We need a support that holds one infrared floor sensor out in front of a small balancing robot.

Take the sensor's vertical axis as the datum.
- **Sensor:** an M18 threaded barrel, clamped from above and below by nuts 23 mm across.
- **Bracket:** a flat, level steel top whose front edge is 17.5 mm behind the axis. It has two 3.4 mm holes 21 mm behind the axis, 5 mm to each side.
- **Room:** a battery pad starts 29.5 mm behind the axis. An identical sensor stands 40 mm to one side.

The robot falls forwards onto its sensors, so allow 25 N upwards along the barrel. The sensor must not end up bent out of line. Use is indoors and dry. Quantity: 6,000 a year.

The sensor overhangs the bracket by 17.5 mm and takes the blow of a fall, so the tab is a short cantilever. A flat piece of 1.52 mm stainless 304 does it with no bend, cut by laser and tumbled.

A fall lifts the tab off the bracket's edge, so it bends most at its screw holes, where 13.6 mm of width is left. The stress there is 25 × 21 / (13.6 × 1.52² / 6) = 100 MPa, about half of yield.

The front is round, 11.5 mm in radius, the same as the nuts. An 18.3 mm hole passes the M18 barrel and leaves a 2.35 mm ring, which the nuts clamp on both faces. The sides taper to 20 mm at the root, which ends 24.5 mm behind the axis, 5 mm short of the battery pad. Two 3.4 mm holes match the bracket. With two screws, the tab can't swing sideways.

The part in FreeCAD (millimetres):

```python
"""Sensor tab."""

import math

import FreeCAD as App
import Part
from FreeCAD import Vector

SHEET = 1.52
M3_CLEAR = 3.4
EYE_Y = -47.5
EYE_D = 18
TAB_R, TAB_ROOT_W, TAB_ROOT_Y, TAB_SCREW_Y, TAB_SCREWS = 11.5, 20, -23, -26.5, 10


def both(size):
    return (-size / 2, size / 2)


def tab_outline():
    root, half = TAB_ROOT_Y - EYE_Y, TAB_ROOT_W / 2
    # The sides aim at (+-TAB_R, 0) and leave the round end a little above it
    angle = 2 * math.atan2(TAB_R - half, root)
    x, y = TAB_R * math.cos(angle), TAB_R * math.sin(angle)
    right, left = Vector(x, y, 0), Vector(-x, y, 0)
    root_right, root_left = Vector(half, root, 0), Vector(-half, root, 0)
    return Part.Wire([
        Part.Arc(left, Vector(0, -TAB_R, 0), right).toShape(),
        Part.LineSegment(right, root_right).toShape(),
        Part.LineSegment(root_right, root_left).toShape(),
        Part.LineSegment(root_left, left).toShape(),
    ])


tab = Part.Face(tab_outline()).extrude(Vector(0, 0, SHEET))

# Round the two upright edges at the root
root_edges = [e for e in tab.Edges
              if e.BoundBox.ZLength > SHEET / 2
              and e.CenterOfMass.y > TAB_ROOT_Y - EYE_Y - 0.01]
tab = tab.makeFillet(2, root_edges)

holes = [Part.makeCylinder(EYE_D / 2 + 0.15, SHEET + 2, Vector(0, 0, -1))]
for x in both(TAB_SCREWS):
    holes.append(Part.makeCylinder(M3_CLEAR / 2, SHEET + 2, Vector(x, TAB_SCREW_Y - EYE_Y, -1)))

result = tab.cut(holes)
Part.show(result)
```
